Every bar support and safety arm of a gym rack hangs by one of these, four to a rack and 2,000 a year. It is welded into a round hole in a steel wall, 6 mm thick on the supports and 8 mm on the arms. Behind the wall come a gap of 6 mm, give or take 1 mm, then a 6 mm channel with slots 26 mm wide and round-bottomed, then 12.5 mm of air, then the upright, which it must not touch. A dropped bar loads it with 4.5 kN, downward, at the channel. People push it into the slots by feel, many times a day.

The slot sets the shank: 25 mm in 26 mm enters easily and closely matches the round floor. It bears 4,500 / (25 x 6) = 30 MPa there. The hole is cut 0.4 mm wider than the shank, so the weld at the head takes the bending. On the thicker wall the load acts up to 8 + 7 + 3 = 18 mm from that weld, which makes 81 Nm, or 53 MPa. Strength is ample; the diameter serves bearing and wear, and S355 is a tough steel that still welds well.

Length is the tight point. From the outer face of the thinner wall, the channel ends at 18 mm and the upright begins at 30.5 mm. A shank of 28 mm stands 10 mm past the channel and stays 2.5 mm off the upright, or 1.5 mm with the play taken up. On the thicker wall it still stands 8 mm past.

A 32 mm head, 4 mm high, stops the pin at the right depth and gives the weld an edge. It is coned to an 18 mm face so that nothing catches on it. A 1 mm chamfer leads the tip into the slot. The pin is turned from bar.

The model, in CadQuery:

```python
"""Load pin."""

import cadquery as cq

PIN_D = 25
PIN_HEAD_D = 32
PIN_FACE_D = 18
PIN_HEAD_H = 4
PIN_L = 28  # through the channel, and short of the upright
CHAMFER = 1


def turned(*profile):
    """A round piece from the corners (diameter, z) of its half section."""
    return (
        cq.Workplane("XZ")
        .polyline([(d / 2, z) for d, z in profile])
        .close()
        .revolve(360, (0, 0, 0), (0, 1, 0))
    )


result = turned(
    (0, -PIN_L),
    (PIN_D - 2 * CHAMFER, -PIN_L),
    (PIN_D, CHAMFER - PIN_L),
    (PIN_D, 0),
    (PIN_HEAD_D, 0),
    (PIN_HEAD_D, PIN_HEAD_H / 2),
    (PIN_FACE_D, PIN_HEAD_H),
    (0, PIN_HEAD_H),
)
```
